Six amps at 250 V must pass from a wire to a relay pin in a socket. The datum is the wire's mouth on its axis, with X inward, Y up and depth from the socket's middle plane. The wire, centred at depth 3.75, runs 45° down and inward and needs a floor 1.05 mm below its axis and a stop 17.5 mm along. A clamp spring presses the wire down with 13 N and hooks its foot 3.4 mm above the axis, 16 mm along. The 0.5 mm thick pin stands at X 21.0, depth 3.75, from Y 10.4 down to 6.9; a separate 2.4 mm wide leaf, joined to this part, presses it from the mouth's side. A 0.8 mm bridge strip enters a 1.0 mm slit that ends at X 10.5, Y -16.3, sloping 15° down inward. The slit is also open at the socket's side face, at depth 7, and live metal must stay 3 mm from that opening. Another live conductor crosses upright at X 19.3, at depths 3.65 to 6.05. Walls stand at depths 0.6 and 6.2. The need is 300,000 a year.

Wire, bridge and pin all meet one piece, so no joint lies between them. It is stamped from 0.8 mm brass C260, bent and tinned. Standing on edge, the strip is 5.4 mm wide and fills the depth between the walls.

Round the wire it forms a C of floor, back and roof. The back stops the wire, and the roof holds the spring's foot. With 13 N acting 3.9 mm from the back, the floor sees 51 / 0.50 = 102 MPa, which rolled brass carries easily. The floor's front edge is a rounded bend, so strands ride up onto it.

Below the floor, a 2.3 mm wide leaf stands about 0.45 mm into the slit and springs against the bridge strip.

From the roof the bar runs level, then up beside the pin. Where the other conductor crosses, it keeps only depths 0.65 to 3.05, which leaves 0.6 mm for an insulating sheet. That neck and the pin end, both 2.4 mm wide, carry 3.1 A/mm².

CAD program (FreeCAD, mm):

```python
"""Common conductor. The brief's datum, the wire's mouth, lies at X -25.28, Y 59.82 here; Z is the depth."""

import math
import FreeCAD as App
import Part
from FreeCAD import Vector

HALF = 7  # half the socket's width
BAY_X0 = -11.2
BAY_X1 = 18.2
FLOOR = 70.2
ROW = 3.75
PIN_PITCH = 5
PIN_NO = -9.3
PIN_COM = PIN_NO + PIN_PITCH
TIER_MID, TIER_REACH, TIER_TOP = 4.2, 29.2, 63.5
COM = App.Placement(Vector(TIER_MID - TIER_REACH, TIER_TOP, 0), App.Rotation())
CLAMP = App.Placement(Vector(0, -3.4, 0), App.Rotation(Vector(0, 0, 1), -45))
STRIP_T, STRIP_R, STRIP_IN, STRIP_OUT = 0.8, 0.8, 0.65, 6.05
FACE_Y, WIRE_STOP, ROOF_Y, HEEL_X = -1.85, 17.9, 3.4, 15.85
CAGE = [(17.5, -4.5), (16.45, -5.55), (10.5, -5.55), (10.5, FACE_Y), (WIRE_STOP, FACE_Y), (WIRE_STOP, ROOF_Y)]  # bridge leaf, contact face, wire stop
LEAF_ZONE, LEAF_IN, LEAF_OUT, CAGE_ZONE, CAGE_OUT = (9, -7, 19, -3.9), 1.7, 4, (9, -7, 19, 1.3), 5.3  # set back 3 from the slit's opening in the side face
COM_BAR = PIN_COM + STRIP_T / 2 + 0.2  # lies beside its pin
COM_RISE = 0
COM_NECK = (-9.7, 52, -2, 58.3)
NECK_W = 2.4
SOCKET_ZONE, SOCKET_W, SOCKET_LIP = (BAY_X0, 62.1, BAY_X1, FLOOR), 2.4, [(0, 68), (0.3, 69)]  # narrowed to the pin's row
SOCKET = [(SOCKET_ZONE, 0, ROW - SOCKET_W / 2), (SOCKET_ZONE, ROW + SOCKET_W / 2, HALF)]


def at(frame, points):
    """Points given in a frame, placed in the side view."""
    return [frame.multVec(Vector(x, y, 0)) for x, y in points]


def box(zone, z0, z1):
    x0, y0, x1, y1 = zone
    return Part.makeBox(x1 - x0, y1 - y0, z1 - z0, Vector(x0, y0, z0))


def left(direction):
    """The unit normal to the left of a direction in the side view."""
    return Vector(-direction.y, direction.x, 0).normalize()


def band(path, width, radius=STRIP_R + STRIP_T / 2):
    """The section of a bent strip along its middle line."""
    sides = []
    for offset in (-width / 2, width / 2):
        edges = []
        start = path[0] + left(path[1] - path[0]) * offset
        for a, b, c in zip(path, path[1:], path[2:]):
            u = (b - a).normalize()
            v = (c - b).normalize()
            setback = radius * math.tan(u.getAngle(v) / 2)
            inward = (v - u).normalize()
            p0 = b - u * setback + left(u) * offset
            p1 = b + inward * (math.hypot(radius, setback) - radius) + left(u + v) * offset
            p2 = b + v * setback + left(v) * offset
            edges += [Part.LineSegment(start, p0).toShape(), Part.Arc(p0, p1, p2).toShape()]
            start = p2
        end = path[-1] + left(path[-1] - path[-2]) * offset
        edges.append(Part.LineSegment(start, end).toShape())
        sides.append((edges, path[0] + left(path[1] - path[0]) * offset, end))
    (right_edges, right_start, right_end), (left_edges, left_start, left_end) = sides
    outline = [*right_edges, Part.LineSegment(right_end, left_end).toShape(),
               *reversed(left_edges), Part.LineSegment(left_start, right_start).toShape()]
    return Part.Face(Part.Wire(outline))


def heel(heading):
    """The corner at which a conductor leaves its roof, to run on at this angle in the side view."""
    return HEEL_X - (STRIP_R + STRIP_T / 2) * math.tan(math.radians(135 - heading) / 2), ROOF_Y


def load_path(tier, heading, *upward):
    """Round the clamp, along the heading to the first upright, and up to the pin."""
    path = at(tier * CLAMP, [*CAGE, heel(heading)])
    corner, lane = path[-1], upward[0].x
    return [*path, Vector(lane, corner.y + (lane - corner.x) * math.tan(math.radians(heading)), 0), *upward]


COM_PATH = load_path(COM, COM_RISE, *at(App.Placement(Vector(COM_BAR, 0, 0), App.Rotation()), SOCKET_LIP))


def conductor(path, frame, *trims):
    """A bar that is set back at its clamp and bridge leaf, and wherever `trims` say."""
    section = band(path, STRIP_T).translated(Vector(0, 0, STRIP_IN))
    bar = section.extrude(Vector(0, 0, STRIP_OUT - STRIP_IN))
    for zone, z0, z1 in ((CAGE_ZONE, CAGE_OUT, HALF), (LEAF_ZONE, LEAF_OUT, HALF), (LEAF_ZONE, 0, LEAF_IN)):
        bar = bar.cut(box(zone, z0, z1).transformed(frame.toMatrix()))
    for zone, z0, z1 in trims:
        bar = bar.cut(box(zone, z0, z1))
    return bar.removeSplitter()


result = conductor(COM_PATH, COM * CLAMP, *SOCKET, (COM_NECK, STRIP_IN + NECK_W, HALF))
Part.show(result)
```
